- Job: press on one side of an insulated stack of busbars along the cross leg of a Z-shaped run, take its heat, hold it in a short circuit and carry earth current.
- Datum: middle of the leg on the stack's centre line; x along, y outward, z = 0 at half height.
- The stack's face is at y = 15 and 57 mm high. The run's corners are at x = ±250: it turns away from this part at -250 and toward it at +250. There the stack's inside bend has a radius of 5.5.
- Matching side members join at both corners.
- Covers seat at z = ±31, with ribs from y = 46 and 6.2 mm holes at y = 35, x = -220, -160, 40 and 160. M6 nuts on 14 mm washers must be reached from outside.
- A 3 mm foam cord at y = 20 seals each cover. It needs squeezing by a third and must not kink at the corners.
- Fault load: 0.56 N/mm² outward, for milliseconds.
- 1,000 a year, indoors.

A channel with its flanges outward gives the stack a flat web and leaves the nuts open to a spanner. Extruded 6063-T6 conducts both heat and earth current, and it welds at the corners.

The web sets the thickness. Over the 58 mm between the flanges' middles, 0.56 N/mm² gives 235 N·mm per mm, or 39 MPa at 6 mm. Welded 6063 holds about 65 MPa; a 4 mm web would see 88. The flanges are 4 mm and end at y = 44, 2 mm short of the covers' ribs.

Both ends are cut at 45°, parallel to each other, because the run turns opposite ways. At the inside bend the web's edge is rounded to 8 mm, which clears the stack's 5.5 mm radius.

Each flange has a groove 3.2 mm wide and 2 mm deep, so 1 mm of the cord stands proud to be squeezed. At the corners the groove is recut through the weld on a 9 mm radius, and the cord lies there without a kink.

The model, in CadQuery:

```python
"""Front channel."""

import cadquery as cq

OFFSET = 500
WIDTH = 128
HEIGHT = 114
WALL = 3
CORNER = OFFSET / 2
INNER, OUTER = 1, -1  # side of a leg: toward the middle leg, or away from it
TRAY = 23  # depth inside the rims
RIB_AT = 46
PROFILE_R = 0.5
COVER_HIGH = WALL + TRAY
ROOM_HIGH = HEIGHT - 2 * COVER_HIGH
BARS = 4
BAR_THICK = 6
FILM = 0.5  # two layers of 0.25
WRAP = 0.5  # two turns of 0.25 round the whole stack
LINER = 0.5  # thickness
STACK_PITCH = BAR_THICK + 2 * FILM
STACK_HALF = BARS / 2 * STACK_PITCH + WRAP + LINER
WEB, FLANGE, FLANGE_R = 6, 4, 4  # the web bears a short circuit even where welding has softened it
WEB_IN = STACK_HALF
WEB_OUT = WEB_IN + WEB
FLANGE_PLAY = 2  # to the cover's rib, for the scatter of stack and weldments
FLANGE_EDGE = RIB_AT - FLANGE_PLAY
NOSE_R = 8  # on the webs inside each elbow, clear of the stack's bend
CORD, GROOVE_AT, GROOVE_WIDE, GROOVE_DEEP = 3, 20, 3.2, 2  # the seal to each cover
CORD_R = 3 * CORD  # round the elbows
BOLT_HOLE = 6.2  # covers and flanges are drilled together before coating, clamped on a steel dummy of the stack
BOLT_ROW = 35  # both covers have the same pattern
CORNER_BOLT = 30
FIRST_BOLT = 90
MIDDLE_BOLT = -40
MIDDLE_HOLES = [(x, side * BOLT_ROW) for side in (1, -1)
                for x in (MIDDLE_BOLT, FIRST_BOLT - CORNER, CORNER - FIRST_BOLT, side * (CORNER_BOLT - CORNER))]


def extrusion():
    pocket = (
        cq.Workplane("YZ")
        .center(WEB_OUT + WIDTH / 2, 0)
        .rect(WIDTH, ROOM_HIGH - 2 * FLANGE)
        .extrude(OFFSET, both=True)
        .edges("|X")
        .fillet(FLANGE_R)
    )
    grooves = (
        cq.Workplane("YZ")
        .center(GROOVE_AT, 0)
        .rarray(1, ROOM_HIGH - GROOVE_DEEP, 1, 2)
        .rect(GROOVE_WIDE, GROOVE_DEEP)
        .extrude(OFFSET, both=True)
    )
    return (
        cq.Workplane("YZ")
        .center((WEB_IN + FLANGE_EDGE) / 2, 0)
        .rect(FLANGE_EDGE - WEB_IN, ROOM_HIGH)
        .extrude(OFFSET, both=True)
        .cut(pocket)
        .cut(grooves)
        .edges("|X")
        .filter(lambda e: abs(e.Center().z) > ROOM_HIGH / 2 - 1.5 * GROOVE_DEEP or e.Center().y > BOLT_ROW)
        .fillet(PROFILE_R)
    )


def middle_bolts(side):
    return [side * x for x, y in MIDDLE_HOLES if y * side > 0]


def channel(plan, bolts, elbows):
    """A length of the extrusion, sawn to the plan and drilled.

    elbows: for each mitre, the x of the centre line's corner, the way that this end points, and whether it lies inside or outside the bend.
    """
    length = extrusion().intersect(cq.Workplane("XY").polyline(plan).close().extrude(HEIGHT, both=True))
    for corner, way, side in elbows:
        # The web's nose
        if side == INNER:
            x, y = corner - way * WEB_IN, WEB_IN
            round_nose = (
                cq.Workplane("XY")
                .moveTo(x - way * NOSE_R, y + NOSE_R)
                .circle(NOSE_R)
                .extrude(HEIGHT, both=True)
            )
            length = length.cut(
                cq.Workplane("XY")
                .moveTo(x, y)
                .rect(2 * NOSE_R, 2 * NOSE_R)
                .extrude(HEIGHT, both=True)
                .cut(round_nose)
            )
        # The cords' grooves, recut through the weld with a radius for the cord to lie on
        x, y = corner - way * side * GROOVE_AT, GROOVE_AT
        for level in (ROOM_HIGH / 2 - GROOVE_DEEP, -ROOM_HIGH / 2):
            plane = cq.Workplane("XY", origin=(0, 0, level))
            core = (
                plane.moveTo(x - way * CORD_R, y + side * CORD_R)
                .circle(CORD_R - GROOVE_WIDE / 2)
                .extrude(GROOVE_DEEP)
            )
            length = length.cut(
                plane.moveTo(x - way * CORD_R / 2, y + side * CORD_R / 2)
                .rect(CORD_R, CORD_R)
                .extrude(GROOVE_DEEP)
                .cut(core)
            )
    holes = (
        cq.Workplane("XY")
        .pushPoints([(x, BOLT_ROW) for x in bolts])
        .circle(BOLT_HOLE / 2)
        .extrude(HEIGHT, both=True)
    )
    return length.cut(holes)


side = -1

plan = [(-CORNER, 0), (CORNER, 0), (CORNER - RIB_AT, RIB_AT), (-CORNER - RIB_AT, RIB_AT)]

result = channel(plan, middle_bolts(side), [(-CORNER, -1, OUTER), (CORNER, 1, INNER)])
```
